A robotic mower's front caster swivels on this upright pin, which is fixed in an aluminium arm below and turns in two bearings of the chassis above. Heights count from the arm's underside: the arm has a reamed 8.00 mm hole up to 16 mm, with a flat 14 mm across below it; bearing rings of 8 mm bore sit at 16 to 23 and 35 to 42 mm with a sleeve between them, and a DIN 6799 clip of size 7 must hold the stack from above. The wheel touches the ground 96 mm below the datum and 22 mm behind the axis, with up to 65 N upward and 65 N sideways or lengthwise, outdoors and wet; 30,000 pins go into a year's mowers.

The worst section is at the lower bearing. A push of 65 N acts 115 mm below it and the wheel's load 22 mm behind, together 8.9 Nm. On 8 mm diameter (50 mm³) that is about 178 MPa. Annealed 304 yields at about 210 MPa and drawn wire higher, so it holds, with a modest margin, and it doesn't rust.

A head of 13 x 2.5 mm bears on the arm's underside. Above it, 12 mm of the shank is knurled to 8.08 mm and pressed into the reamed hole, so the pin can't turn or drop. Above that the shank is 8.00 mm and slides through the bearings.

The clip's groove begins at 42 mm, at the upper ring's face. It is 7 mm in diameter and 1 mm wide, and 3 mm of pin beyond it backs the clip.

Heading forms the head from wire with hardly any waste; turning from 13 mm bar would cut most of it away. The bearing length and the groove are finished afterwards.

The model, in build123d:

```python
"""Stem pin. Knurled under its head, where it is pressed into the arm."""

import math
from build123d import *

CLIP_GROOVE, CLIP_T = 7, 0.9  # DIN6799 7
PIN_D = 8
PIN_SEAT = 8.08
PIN_HEAD = (13, 2.5)
STEM_Z = 112
STEM_SPAN = 26
ARM_Z = 96


def contour(plan, inset=0, z=0):
    """A polygon with round corners, moved inward by inset."""
    spots = [Vector(p[0], p[1], z) for p in plan]
    way = math.copysign(1, sum(a.cross(b).Z for a, b in zip(spots, spots[1:] + spots[:1])))
    corners = []
    for k, p in enumerate(spots):
        a, b = (p - spots[k - 1]).normalized(), (spots[(k + 1) % len(spots)] - p).normalized()
        turn = math.atan2(a.cross(b).Z, a.dot(b))
        left = Vector(0, 0, 1).cross(a + b).normalized()
        p = p + left * (way * inset / math.cos(turn / 2))
        if len(plan[k]) < 3 or not plan[k][2]:
            corners.append([p])
            continue
        r = max(plan[k][2] - way * inset * math.copysign(1, turn), 0.3)
        leg = r * abs(math.tan(turn / 2))
        corners.append([p - a * leg, p + left * math.copysign(r / math.cos(turn / 2) - r, turn), p + b * leg])
    edges = []
    for c, d in zip(corners, corners[1:] + corners[:1]):
        edges += [Edge.make_three_point_arc(*c)] if len(c) > 1 else []
        edges.append(Edge.make_line(c[-1], d[0]))
    return Wire(edges)


def turned(profile, inset=0):
    """A profile of (radius, z, corner radius) turned about z."""
    return Solid.revolve(Plane.XZ * Face(contour(profile, inset)), 360, Axis.Z)


def clip_groove(z):
    """The groove for a DIN6799 7 clip in an 8 mm pin, as points of a profile."""
    return [(PIN_D / 2, z), (CLIP_GROOVE / 2, z), (CLIP_GROOVE / 2, z + CLIP_T + 0.1), (PIN_D / 2, z + CLIP_T + 0.1)]


STEM_GRIP = STEM_Z + STEM_SPAN - ARM_Z
KNURL_L = 12


def pin_profile(grip, as_headed=False):
    d, h = PIN_HEAD
    shank = [(PIN_SEAT / 2, grip + 3.5)] if as_headed else [(PIN_D / 2, KNURL_L + 1), *clip_groove(grip), (PIN_D / 2, grip + 3.5)]
    return [(0, -h), (d / 2 - 0.6, -h), (d / 2, 0.6 - h), (d / 2, 0), (PIN_SEAT / 2, 0), (PIN_SEAT / 2, KNURL_L), *shank, (PIN_D / 2 - 0.5, grip + 4), (0, grip + 4)]


grip = STEM_GRIP

with BuildPart() as pin:
    add(turned(pin_profile(grip)))

result = pin.part
```
